This housing joins a robot's rolling forearm to its bending joint, and holds the gears between them in oil. Datum: wrist centre; x forward, y along the bend axis.

- Forearm flange at x −238: spigot 108 × 3 mm, 20 M6 on 138, in diagonal groups of five, 10° apart.
- Bearing tube for the drive shafts, inserted from there: flange 96 seated at x −226, body 68, four M5 on 83.
- Reducer, seated at y −62: body 105, flange 138, twelve M5 on 124. Peak 433 Nm.
- Bearing carrier at y 80: spigot 45, flange 70, four M5 on 57.
- A fork swings round it ±130°. It leaves a radius of 72 mm round the bend axis, and 93 mm across the neck within 85 mm of the centre.
- The oil must be changeable from outside.
- Quantity: 1,500 a year. Low weight matters.

The shafts arrive along x and the reducer lies along y, so the housing is a T with one T-shaped room. A sand core makes that room in one casting, and A356 aluminium keeps the weight down.

The fork sets the outside. The knuckle is 138 mm across, which leaves 3 mm all round in the 72 mm radius. Beside it the neck is an oval, about 90 mm high in the plane of bending and 114 mm wide, where there is room. Its thinnest wall is about 8.5 mm. At the 433 Nm peak this section sees 433 Nm / 60 cm³ = 7 MPa.

Toward the forearm the neck widens to 170 mm for the ring of screws. The seats for tube, reducer and bearing carrier are machined, so that the gears meet where they should. Two plugged oil ports sit side by side on the knuckle: turned up they fill and vent, turned down they drain.

The part in CadQuery (millimetres):

```python
"""Wrist housing."""

import math
import cadquery as cq

FOREARM = 1035
STOCK = 3
EDGE = 0.5  # lead-in chamfer
PITCH = {5: 0.8, 6: 1}


def polar(r, angle):
    return r * math.cos(math.radians(angle)), r * math.sin(math.radians(angle))


def groups(circle, middles, count, step):
    return [polar(circle / 2, middle + step * (k - (count - 1) / 2)) for middle in middles for k in range(count)]


ROOT_FRONT = 797
NECK_BACK, KNUCKLE, KNUCKLE_ROOM = ROOT_FRONT - FOREARM, 138, 98
NECK_ROWS = [(NECK_BACK - STOCK, 85, 85), (-218, 82, 82), (-195, 74, 73), (-165, 64, 60), (-125, 57, 49), (-85, 57, 45), (-20, 60, 45)]  # x, half width, half height
A5_FACE, KNUCKLE_END = -104, 80
A5_FLANGE, A5_SPIGOT = 42, 105
A5_SEAT, QUILL_SEAT = A5_FACE + A5_FLANGE, NECK_BACK + 12
TRUNNION_SEAT = 45
A5_PORTS = [(0, y) for y in (10, 42)]  # the housing's two oil ports: turned up, they fill and vent; turned down, they drain


def spun(profile):
    """The solid that a profile of (diameter, z) sweeps about z."""
    return cq.Workplane("XZ").polyline([(d / 2, z) for d, z in profile]).close().revolve(360, (0, 0, 0), (0, 1, 0)).val()


def seat(at, d, depth):
    """A bore with a fit and a lead-in chamfer."""
    tool = spun([(0, 0), (d + 2 * EDGE, 0), (d, -EDGE), (d, -depth), (0, -depth)])
    return at.eachpoint(lambda loc: tool.moved(loc), True)


def tap(at, d, depth):
    """Blind tapped holes at the points of a workplane."""
    drill = round(d - PITCH[d] + 0.01, 1)
    end = depth + 2.5 * PITCH[d]
    tool = spun([(0, 0), (d, 0), (d, -depth), (drill, -depth), (drill, -end), (0, -end - 0.3 * drill)])
    return at.eachpoint(lambda loc: tool.moved(loc), True)


def back(x):
    return cq.Workplane("ZY", origin=(x, 0, 0))


def gear_side():
    return cq.Workplane("XZ", origin=(0, A5_SEAT, 0))


def trunnion_side():
    return cq.Workplane("ZX", origin=(0, KNUCKLE_END, 0))


def port_face():
    return cq.Workplane("XY", origin=(0, 0, KNUCKLE / 2 - 6)).pushPoints(A5_PORTS)


# skin
neck = cq.Solid.makeLoft([cq.Workplane("YZ", origin=(x, 0, 0)).ellipse(wide, high).val() for x, wide, high in NECK_ROWS])
knuckle = (
    cq.Workplane("XY")
    .polyline([
        (0, A5_SEAT - STOCK), (KNUCKLE / 2, A5_SEAT - STOCK), (KNUCKLE / 2, 62),
        (KNUCKLE / 2 - 7, KNUCKLE_END + STOCK), (0, KNUCKLE_END + STOCK),
    ])
    .close()
    .revolve(360, (0, 0, 0), (0, 1, 0))
)
skin = cq.Workplane(obj=neck).union(knuckle)
skin = skin.edges().filter(lambda e: e.geomType() == "BSPLINE" and -100 < e.Center().x < -10).fillet(6)

# room
neck_room = (
    cq.Workplane("XY")
    .polyline([
        (NECK_BACK - 10, 0), (NECK_BACK - 10, 30), (QUILL_SEAT + 40, 30),
        (QUILL_SEAT + 44, 48), (-130, 37), (-20, 36), (-20, 0),
    ])
    .close()
    .revolve(360, (0, 0, 0), (1, 0, 0))
    .edges(cq.selectors.RadiusNthSelector(-1))
    .fillet(8)
)
knuckle_room = (
    cq.Workplane("XZ", origin=(0, KNUCKLE_END - 19, 0))
    .circle(KNUCKLE_ROOM / 2)
    .extrude(KNUCKLE_END - 19 + 80)
    .faces(">Y")
    .edges()
    .fillet(10)
    .union(cq.Workplane("XZ", origin=(0, 100, 0)).circle(19).extrude(100))
)
room = neck_room.union(knuckle_room)

housing = (
    skin.cut(room)
    # back of the neck
    .cut(back(NECK_BACK).circle(184 / 2).extrude(STOCK))
    .cut(seat(back(NECK_BACK), 108, QUILL_SEAT - NECK_BACK))
    .cut(seat(back(QUILL_SEAT), 68, 44))
    .cut(tap(back(NECK_BACK).pushPoints(groups(138, (45, 135, 225, 315), 5, 10)), 6, 14))
    .cut(tap(back(QUILL_SEAT).polarArray(83 / 2, 45, 360, 4), 5, 10))
    # gear side of the knuckle
    .cut(gear_side().circle((KNUCKLE + 4) / 2).extrude(STOCK))
    .cut(seat(gear_side(), A5_SPIGOT, 18))
    .cut(tap(gear_side().polarArray(124 / 2, 15, 360, 12), 5, 14))
    # trunnion side of the knuckle
    .cut(trunnion_side().circle((KNUCKLE + 4) / 2).extrude(STOCK))
    .cut(seat(trunnion_side(), TRUNNION_SEAT, 20))
    .cut(tap(trunnion_side().polarArray(57 / 2, 45, 360, 4), 5, 11))
    # oil ports for DIN 908 plugs M12 x 1.5
    .cut(port_face().circle(22 / 2).extrude(7))
    .cut(port_face().circle(12 / 2).extrude(-16))
)

result = housing
```
